- Hinge pin at the knee of a breaker's over-centre mechanism.
- Positions are measured from mid-length, the same on both sides.
- At the middle, the hook of the main spring, 2.2 mm wire, pulls with up to 210 N and must stay central.
- Two links with 4.15 mm holes turn on each end, from 6.6 to 7.8 mm and from 7.9 to 9.1 mm. The inner ones must not wander inward.
- The cradle's two cheeks, from 9.3 to 10.8 mm, stop the pin: it strikes them at every closing.
- 5,000 operations, greased.
- 3,000 a year.

The blow on the cheeks governs: it lands on the thin ends and bends the pin hardest at the spring's groove. The pin is turned from 42CrMo4, hardened and tempered to about 45 HRC, and blackened.

The ends are 4 mm in diameter to suit the links, and run to 11.1 mm from the middle so that they cover the full cheek. Between them a 5.6 mm body ends in shoulders at 6.45 mm, which hold the inner links apart. A groove 2.5 mm wide, turned down to 5 mm, centres the spring's hook.

If the full spring pull rested on the cheeks, 105 N a side at 3.6 mm from the shoulder would give 60 MPa there, and at 10.05 mm from the middle 86 MPa in the 5 mm groove. Steel at this hardness yields near 1,300 MPa, so a factor of about 15 is left for impact; an endurance test must confirm it. Small chamfers help the links on.

CAD program (CadQuery, mm):

```python
"""Knee pin."""

import cadquery as cq

T = 1.5
LOWER_X = 6.6
CRADLE_X = 9.3
KNEE_D, KNEE_BODY = 4, 5.6
KNEE_GROOVE = (5, -1.25, 2.5)


def both(points):
    """A right half and its mirror image."""
    return [*points, *[(-u, v) for u, v in reversed(points)]]


KNEE_PROFILE = [(r, -z) for z, r in both([(CRADLE_X + T + 0.3, KNEE_D / 2 - 0.3), (CRADLE_X + T, KNEE_D / 2), (LOWER_X - 0.15, KNEE_D / 2), (LOWER_X - 0.15, KNEE_BODY / 2)])]


def pin(profile):
    """A profile of (radius, z), revolved about z."""
    points = [(0, profile[0][1]), *profile, (0, profile[-1][1])]
    return cq.Workplane("XZ").polyline(points).close().revolve(360, (0, 0, 0), (0, 1, 0))


d, z, width = KNEE_GROOVE
groove = cq.Workplane("XY", origin=(0, 0, z)).circle(d).circle(d / 2).extrude(width)

result = pin(KNEE_PROFILE).cut(groove)
```
